Each front arm of our quadcopter is a channel, open below, that holds four thin leads. We need the piece that closes it and carries a position lamp shining down.

Distances run from the arm's pivot axis, heights from the arm's flat underside. The channel is 9.2 mm wide near the pivot, and from 12.4 mm on widens evenly to 10.4 mm at 47.6 mm. The hinge tube ends at 6.1 mm, and the next part starts at 47.8 mm. Two bosses, 3.1 mm across at their ends, with pilot holes for 1.4 mm screws, end 2.4 mm up, at 11 and 42.2 mm. The screw heads are 2.7 mm across and 1.2 mm high and must not stand proud.

The lamp is a round board, 8 mm across and 0.8 mm thick, centred at 33.2 mm. The leads pass from 3.5 mm up. One design should serve left and right. The craft carries two, so 200,000 a year.

The cover is a flat ABS strip, 1 mm thick and 41 mm long, that lies inside the channel flush with the arm's underside. It follows the channel's taper with about 0.12 mm of gap on each side. Being symmetrical about its long axis, it fits both arms from one mould.

At each boss a cup rises 2.4 mm to meet it. Its pocket is 3 mm across and 1.4 mm deep, so the 1.2 mm screw head sinks below the surface, and 1 mm of plastic is left under the head.

The lamp board is glued on a ring of its own diameter, 0.9 mm high, which leaves room for the light source between board and strip. A 3 mm hole below it is the window. The board's top then lies 2.7 mm above the underside, clear of the leads. Nothing undercuts, so the mould opens straight.

The model, in FreeCAD:

```python
"""Front arm cover. x runs from the arm's pivot axis toward the rotor's axis at x = 69.2; the arm's underside lies at z = 31.8, not at 0."""

import math
import FreeCAD as App
import Part
from FreeCAD import Vector

WALL = 1.0
DRAFT = 0.6
CLEAR = 1.6
POCKET = 3.0
PIVOT_X = 25.5
FRONT_PIVOT_Y = -33
ROTOR_X, ROTOR_Y = 74, 82.3
FRONT_LENGTH = math.hypot(ROTOR_X - PIVOT_X, ROTOR_Y + FRONT_PIVOT_Y)
ROOT_HALF, POD_HALF, ARM_Z = 5.6, 6.3, 31.8
FRONT_ROWS = [(0, ROOT_HALF, ARM_Z, 43, 43), (6.5, ROOT_HALF, ARM_Z, 43, 43), (12.4, ROOT_HALF, ARM_Z, 44.4, 42),
              (FRONT_LENGTH - 17, POD_HALF, ARM_Z, 43.8, 41.6), (FRONT_LENGTH - 6, POD_HALF, ARM_Z, 43.8, 41.6)]
COVER_START, COVER_GAP, COVER_SCREWS, CUP_HEIGHT = 6.6, 21.6, (11, 27), 2.4  # from the root and from the rotor
LAMP_BACK, LAMP_Z, LAMP_D, LAMP_WINDOW = 36, 33.7, 8, 3  # the lamp in the cover, from the rotor


def lean(height, draft=DRAFT):
    return height * math.tan(math.radians(draft))


def peg(x, y, z0, z1, d, draft=DRAFT):
    """A round boss or core pin, d across at z0, that narrows toward z1."""
    base, high = Vector(x, y, z0), z1 - z0
    if draft:
        return Part.makeCone(d / 2, d / 2 - lean(high, draft), high, base)
    return Part.makeCylinder(d / 2, high, base)


def ring(x, bore, d, z0, z1):
    return peg(x, 0, z0, z1, d, 0).cut(peg(x, 0, z0, z1, bore, 0))


def row_at(rows, s):
    a, b = next(((a, b) for a, b in zip(rows, rows[1:]) if s <= b[0]), rows[-2:])
    return tuple(u + (v - u) * (s - a[0]) / (b[0] - a[0]) for u, v in zip(a, b))


def cover_screws(rows, length):
    return [(s, row_at(rows, s)[2]) for s in (COVER_SCREWS[0], length - COVER_SCREWS[1])]


def screw_cup(x, z):
    """A cup that sinks a screw's head into the underside at z: its body and its holes."""
    return peg(x, 0, z + 0.5, z + CUP_HEIGHT, POCKET + 1.9), [peg(x, 0, z - 1, z + CUP_HEIGHT - WALL, POCKET), peg(x, 0, z, z + CUP_HEIGHT, CLEAR, 0)]


def cover_rows(rows, length):
    end = length - COVER_GAP
    return [row_at(rows, COVER_START), *(r for r in rows if COVER_START < r[0] < end), row_at(rows, end)]


length = FRONT_LENGTH

rows, cups = cover_rows(FRONT_ROWS, length), [screw_cup(s, z) for s, z in cover_screws(FRONT_ROWS, length)]
edge = [(s, half - WALL - 0.12) for s, half, *_ in rows]
outline = [Vector(s, y, ARM_Z) for s, y in [*edge, *((s, -half) for s, half in edge[::-1])]]
part = Part.Face(Part.makePolygon(outline + outline[:1])).extrude(Vector(0, 0, WALL))

for cup, holes in cups:
    part = part.fuse(cup).cut(holes)

lamp_x = length - LAMP_BACK
part = part.fuse(ring(lamp_x, LAMP_D - 2 * WALL, LAMP_D, ARM_Z + WALL, LAMP_Z))
part = part.cut(peg(lamp_x, 0, ARM_Z, LAMP_Z, LAMP_WINDOW, 0))

result = part.removeSplitter()
Part.show(result)
```
